A glossy black line is wanted low along both flanks of a display truck, 20 pieces a year. Heights are from the underside of the floor rail, lengths from the nose.

- Right flank: four ABS panels in a row, 96 mm apart with 0.2 mm gaps, from 16 to 400 mm. Their lower edge is at height 14 mm, but for a tab on the first from 22 to 45 mm, and should be hidden over most of its length.
- Left flank: one flat aluminium plate. At height 12 to 22 mm it reaches at least from 37 to 351 mm.
- Screw spacers reach up to height 12 mm. On the left, toothed washers reach down to 23 mm.
- The same piece should fit both flanks.
- No load but handling; indoors, 10 to 35 °C.

The fasteners leave a band 11 mm high, so the strip is 10 mm wide and sits between heights 12 and 22 mm. On the right it overlaps the panels by 8 mm and hangs 2 mm below their lower edge, which hides it along the strip.

I laser-cut it from 1.21 mm 5052, polish it bright and anodise it black; brushing would leave it satin. One strip 331 mm long, from 29 to 360 mm, ties the four panels into a straight line; separate pieces would show every step between them. On the left its ends stand up to 9 mm beyond the narrow part of the plate, which the metal bridges.

It has no holes and is bonded on. On the ABS side the adhesive must be elastic: over 25 °C each 96 mm panel grows about 0.16 mm more than the aluminium, which is within the 0.2 mm gaps. With no holes and no hand, the piece fits either flank.

The model, in CadQuery:

```python
"""Side trim.

x is the length from the nose; y = 0 is the strip's lower edge, at height 12 mm.
"""

import cadquery as cq

SHEET = 1.21
TRIM_Y = (29, 360)
TRIM_W = 10

result = (
    cq.Workplane("XY", origin=(TRIM_Y[0], 0, 0))
    .box(TRIM_Y[1] - TRIM_Y[0], TRIM_W, SHEET, centered=False)
)
```
